In the belt drive that turns a robot's tool, this shaft joins a large pulley above to a small pinion below. Heights count from the top of the upper bearing. Two 6001 bearings, 12 mm bore and 8 mm wide, have their centres at -4 and -28. Both wheels have 22 mm long hubs with a 10 mm bore and a keyway for a 3 x 3 x 16 key; their 16 mm necks must press on the bearings' inner rings, each drawn up by an M4 end screw with 5.5 kN. The upper belt pulls with 112 N at +11, the lower with 340 N at -44.5, and the peak torque is 4.05 N m. The drive reverses constantly, in a closed, dry arm, and we need 1,000 shafts yearly.

Because the torque reverses all day, the hubs must not work on their keys. The end screws clamp each hub and inner ring against a collar in the middle, so the shaft must never touch first. The 12 mm journals therefore end 0.5 mm inside the bearings, and the 10 mm tips end 0.5 mm inside the hubs.

The collar is 15 mm across and 16 mm long, which sets the bearings' spacing. The whole shaft is 75 mm long and the same at both ends. At the lower tip's step, 340 N x 13 mm gives 45 MPa of bending, with 21 MPa of torsion and 70 MPa of tension from the end screw. 42CrMo4 carries that with ease and holds the M4 threads, 11 mm deep.

It is turned from both ends, the keyseats are milled 1.8 mm deep on one side, and both journals are ground in one holding to 12.01 mm, for a light press fit.

The part in FreeCAD (millimetres):

```python
"""Idler shaft."""

import math
import FreeCAD as App
import Part
from FreeCAD import Vector

PITCH = {3: 0.5, 4: 0.7, 5: 0.8, 6: 1, 8: 1.25, 22: 1.5, 32: 1.5}
DRILL_POINT = 140
FIT = 0.04  # half of it comes off the tips' diameter, so that the hubs slide on
LEAD_IN = 0.5
KEYS = {14: (5, 20, 3, 2.3), 10: (3, 16, 1.8, 1.4), 8: (2, 18, 1.2, 1)}  # DIN 6885 A, by shaft: width, length, depth in the shaft and in the hub
HUB_PROUD = 0.5
IDLER_HUB_LONG = 22
IDLER_END = dict(end_thread=4, tapped=11, washer=(16, 4))  # at 4 N m each end screw clamps its hub with 5.5 kN: the neck alone holds 5.7 N m, against 4.05 at the peak
IDLER_SHAFT = 12
IDLER_COLLAR = 15
IDLER_TIP = 10
IDLER_WIDE = 8
IDLER_SPAN = 24
JOURNAL_PRESS = 0.01
IDLER_OUT, IDLER_KEY_INSET = IDLER_HUB_LONG - HUB_PROUD, 3  # the shaft beyond each bearing


def level(z):
    return App.Placement(Vector(0, 0, z), App.Rotation())


def under(z):
    """A face that looks down, for holes that go up."""
    return App.Placement(Vector(0, 0, z), App.Rotation(Vector(1, 0, 0), 180))


def turned(*outline):
    """A solid of revolution about z from (diameter, z) corners."""
    points = [Vector(d / 2, 0, z) for d, z in outline]
    profile = Part.Face(Part.makePolygon(points + points[:1]))
    return profile.revolve(Vector(0, 0, 0), Vector(0, 0, 1), 360)


def point_of(drill):
    return drill / 2 / math.tan(math.radians(DRILL_POINT / 2))


def drilled_depth(thread, depth):
    return depth + 3 * PITCH[thread]


def tapped(thread, depth):
    """What tap and tap drill take out below z = 0."""
    drill, deep = thread - PITCH[thread], drilled_depth(thread, depth)
    return turned((0, 0), (thread, 0), (thread, -depth), (drill, -depth), (drill, -deep), (0, -deep - point_of(drill)))


IDLER_DEEP = IDLER_SPAN + IDLER_WIDE  # from the upper bearing's top to the lower one's underside


def idler_shaft_outline():
    """Both ends alike; z = 0 is the upper bearing's top. The journals end inside the bearings, so that each hub clamps an inner ring against the collar."""
    c, journal, tip = LEAD_IN, IDLER_SHAFT + JOURNAL_PRESS, IDLER_TIP - FIT / 2
    upper = [(tip - 2 * c, IDLER_OUT), (tip, IDLER_OUT - c), (tip, -HUB_PROUD), (journal - 2 * c, -HUB_PROUD), (journal, -HUB_PROUD - c), (journal, -IDLER_WIDE), (IDLER_COLLAR, -IDLER_WIDE)]
    return upper + [(d, -IDLER_DEEP - z) for d, z in upper[::-1]]


def parallel_key(shaft):
    wide, long = KEYS[shaft][:2]
    r = wide / 2
    h = long / 2 - r
    a, b, c, d = Vector(r, -h, 0), Vector(r, h, 0), Vector(-r, h, 0), Vector(-r, -h, 0)
    slot = Part.Wire([
        Part.LineSegment(a, b).toShape(),
        Part.Arc(b, Vector(0, h + r, 0), c).toShape(),
        Part.LineSegment(c, d).toShape(),
        Part.Arc(d, Vector(0, -h - r, 0), a).toShape(),
    ])
    return Part.Face(slot).extrude(Vector(0, 0, wide))


def keyseat(shaft, start):
    """The middle of its floor, on the +x side of a shaft along z."""
    middle = Vector(shaft / 2 - KEYS[shaft][2], 0, start + KEYS[shaft][1] / 2)
    return App.Placement(middle, App.Rotation(Vector(1, 1, 1), 120))


IDLER_KEYS = (IDLER_OUT - IDLER_KEY_INSET - KEYS[IDLER_TIP][1], IDLER_KEY_INSET - IDLER_DEEP - IDLER_OUT)  # where they begin

outline = idler_shaft_outline()
top, end = outline[0][1], outline[-1][1]
shaft = turned((0, top), *outline, (0, end))
for start in IDLER_KEYS:
    shaft = shaft.cut(parallel_key(IDLER_TIP).transformed(keyseat(IDLER_TIP, start).toMatrix()))
for face in (level(top), under(end)):
    shaft = shaft.cut(tapped(IDLER_END["end_thread"], IDLER_END["tapped"]).transformed(face.toMatrix()))

result = shaft
Part.show(result)
```
